We need a lid for the cable chamber in the side of a robot's cast frame, 1,500 a year. Coordinates are x back from the base axis and z up from the mounting face. The machined pad spans x −78 to 58 and z 316 to 468; its front upper corner is missing, above a slope from (−78, 366) to (−40, 402) and ahead of x −40 from there up. The chamber's mouth lies within x −53 to 44 and z 340 to 448.

Four M6 threads sit at (−28, 457), (46, 458), (47, 337) and (−62, 333). Their places may scatter by almost 1 mm. Washers are 12 mm across.

A motor's cables leave at (−31, 360) through a slit grommet for a 32 mm hole, with a 62 mm flange; their plugs pass the bare hole first. A 44 mm blanking plug with an 82 mm head closes an access hole at (12, 421). Expect splashes and an occasional tug on the cables.

This is a flat lid with no pressure behind it, so I cut it by laser from 3 mm mild steel, deburr it and paint it.

The outline follows the pad, with rounded corners, but starts at z 324. That still covers the lower edge of the mouth at z 340 and takes in the two lower screws.

The screw holes are 8 mm for M6. That leaves 1 mm all round for the scatter of the threads, and the 12 mm washers bridge the gap.

The grommet hole is 32 mm and the plug hole 44 mm. Their centres are √(43² + 61²) = 74.6 mm apart. The flange and the plug's head need 31 + 41 = 72 mm, so they clear each other by 2.6 mm. Between the two holes 36.6 mm of steel remains, which takes a tug on the cables.

CAD program (CadQuery, mm):

```python
"""Cable plate, drawn flat: x is as in the brief, y is the brief's z, and z runs outward from the pad's face at 0."""

import cadquery as cq

CABLE_PLATE = [(-70, 324, 10), (58, 324, 8), (56, 468, 8), (-38, 468, 8), (-40, 402, 20), (-78, 366, 12)]
CABLE_PLATE_THICK = 3
CABLE_PLATE_SCREWS = [(-28, 457), (46, 458), (47, 337), (-62, 333)]
BIG_CAP_AT, GLAND_AT = (12, 421), (-31, 360)
GLAND_HOLE = 32

plate = cq.Workplane("XY").polyline([(x, y) for x, y, r in CABLE_PLATE]).close().extrude(CABLE_PLATE_THICK)
for x, y, r in CABLE_PLATE:
    plate = plate.edges(cq.selectors.NearestToPointSelector((x, y, CABLE_PLATE_THICK / 2))).fillet(r)

for places, d in [(CABLE_PLATE_SCREWS, 8), ([BIG_CAP_AT], 44), ([GLAND_AT], GLAND_HOLE)]:
    plate = plate.faces(">Z").workplane(origin=(0, 0, 0)).pushPoints(places).hole(d)

result = plate
```
